Inside a robot's nodding head one part joins the tilt drive, the shells and two cameras. All sizes are from the middle of the tilt axis, which runs from ear to ear.

- Left: the drive's horn, its face at x = 76, with four M3 threads on a 10 mm square. It turns the head with up to 2.8 N m.
- Right: a pivot screw with an M4 end, its shoulder ending at x = -76.
- Shells: inner faces at x = ±79, held by M3 screws 22 mm ahead of and behind the axis, 20 mm above and below it.
- Camera: on four standoffs with M3 male ends, in a 32 mm square, centre 127 mm up, mounting face 36 mm ahead, looking forward.
- Depth camera: two M3 threads 30 mm apart, about 160 mm up and 41 mm ahead, looking 30 degrees down.
- The yoke and drive between the sides need a 45 mm radius free.
- Leads rise through the middle, in nylon bushings that snap into 20 mm holes. A guest may push the head sideways with 50 N.
- 200 a year.

The gap between horn and shell is 3 mm on each side, so one folded sheet of 3 mm 5052-H32 fits. This alloy bends well and keeps the nodding mass low.

A bridge 52 mm above the axis clears the yoke. Two cheeks, 60 mm wide, hang from it to 28 mm below the axis, far enough for the lower shell screws. The shell holes are tapped M3 in the sheet. One cheek has four clearance holes for the horn, the other a 4.1 mm hole for the pivot. If one cheek alone took the 50 N push, its bend would see 2.6 N m over 90 mm³, about 30 MPa.

From the bridge's front edge a 44 mm wide mast rises to the camera. Its top is bent 30 degrees forward, which aims the depth camera without a separate bracket. Two 20 mm holes, in the bridge and behind the camera, pass the leads.

The model, in CadQuery:

```python
"""Head frame. The origin is the middle of the bridge's underside, 52 mm above the tilt axis; the front is toward -Y, the left toward +X."""

import math
import cadquery as cq

CLEAR = {3: 3.4, 4: 4.5, 5: 5.5, 6: 6.6, 8: 8.2}  # clearance holes; a hole at a thread's own size is tapped, unless a stud is clinched into it
HEAD_SHEET = 3
CHEEK_X, CHEEK_W, CHEEK_LOW, BRIDGE_Z, HEAD_WAY_D = 76, 60, -28, 55, 20
PIVOT_HOLE = 4.1
HORN_HOLES, SHELL_SCREWS = 10, (44, 40)
CAMERA_Z = 127
CAMERA_HOLES = 32
MAST_W = 44
MAST_TOP = 151
MAST_LIP = 17
DEPTH_DIP = 30
DEPTH_RISE = 9
DEPTH_HOLES = 30


def head_frame():
    """A bridge with two cheeks hanging from it and a mast for the cameras."""
    t = HEAD_SHEET
    span, half, axis = CHEEK_X - t, CHEEK_W / 2, t - BRIDGE_Z
    outer, low = CHEEK_X + t, axis + CHEEK_LOW

    # bridge and cheeks
    frame = (
        cq.Workplane("XZ")
        .moveTo(-outer, low)
        .lineTo(-outer, -t)
        .tangentArcPoint((-span, t), relative=False)
        .lineTo(span, t)
        .tangentArcPoint((outer, -t), relative=False)
        .lineTo(outer, low)
        .lineTo(CHEEK_X, low)
        .lineTo(CHEEK_X, -t)
        .tangentArcPoint((span, 0), relative=False)
        .lineTo(-span, 0)
        .tangentArcPoint((-CHEEK_X, -t), relative=False)
        .lineTo(-CHEEK_X, low)
        .close()
        .extrude(half, both=True)
        .edges("|X and <Z")
        .fillet(6)
    )
    way = cq.Workplane("XY").circle(HEAD_WAY_D / 2).extrude(t)
    cheeks = cq.Workplane("YZ", origin=(0, 0, axis))
    shells = cheeks.rarray(*SHELL_SCREWS, 2, 2).circle(3 / 2).extrude(outer + 1, both=True)
    horn = (
        cq.Workplane("YZ", origin=(0, 0, axis))
        .rarray(HORN_HOLES, HORN_HOLES, 2, 2)
        .circle(CLEAR[3] / 2)
        .extrude(outer + 1)
    )
    pivot = cq.Workplane("YZ", origin=(0, 0, axis)).circle(PIVOT_HOLE / 2).extrude(-outer - 1)
    frame = frame.cut(way).cut(shells).cut(horn).cut(pivot)

    # mast, with its lip dipping toward the front
    front, top = -half - 2 * t, axis + MAST_TOP
    c, s = math.cos(math.radians(DEPTH_DIP)), math.sin(math.radians(DEPTH_DIP))
    bend_y = front - t

    def lip_point(rise, out):
        return bend_y + out * c - rise * s, top + out * s + rise * c

    lip = cq.Plane(origin=(0, bend_y, top), xDir=(-1, 0, 0), normal=(0, c, s))
    mast = (
        cq.Workplane("YZ")
        .moveTo(-half + t, 0)
        .lineTo(-half, 0)
        .tangentArcPoint((front, 2 * t), relative=False)
        .lineTo(front, top)
        .tangentArcPoint(lip_point(0, t), relative=False)
        .lineTo(*lip_point(MAST_LIP, t))
        .lineTo(*lip_point(MAST_LIP, 2 * t))
        .lineTo(*lip_point(0, 2 * t))
        .tangentArcPoint((front + t, top), relative=False)
        .lineTo(front + t, 2 * t)
        .tangentArcPoint((-half, t), relative=False)
        .lineTo(-half + t, t)
        .close()
        .extrude(MAST_W / 2, both=True)
        .edges(cq.selectors.ParallelDirSelector(cq.Vector(0, c, s)))
        .fillet(4)
    )
    eye = (0, 0, axis + CAMERA_Z)
    camera_way = cq.Workplane("XZ", origin=eye).circle(HEAD_WAY_D / 2).extrude(half + 3 * t)
    camera_screws = (
        cq.Workplane("XZ", origin=eye)
        .rarray(CAMERA_HOLES, CAMERA_HOLES, 2, 2)
        .circle(3 / 2)
        .extrude(half + 3 * t)
    )
    depth_screws = (
        cq.Workplane(lip)
        .pushPoints([(-DEPTH_HOLES / 2, DEPTH_RISE), (DEPTH_HOLES / 2, DEPTH_RISE)])
        .circle(CLEAR[3] / 2)
        .extrude(3 * t)
    )
    mast = mast.cut(camera_way).cut(camera_screws).cut(depth_screws)

    return frame.union(mast)


result = head_frame()
```
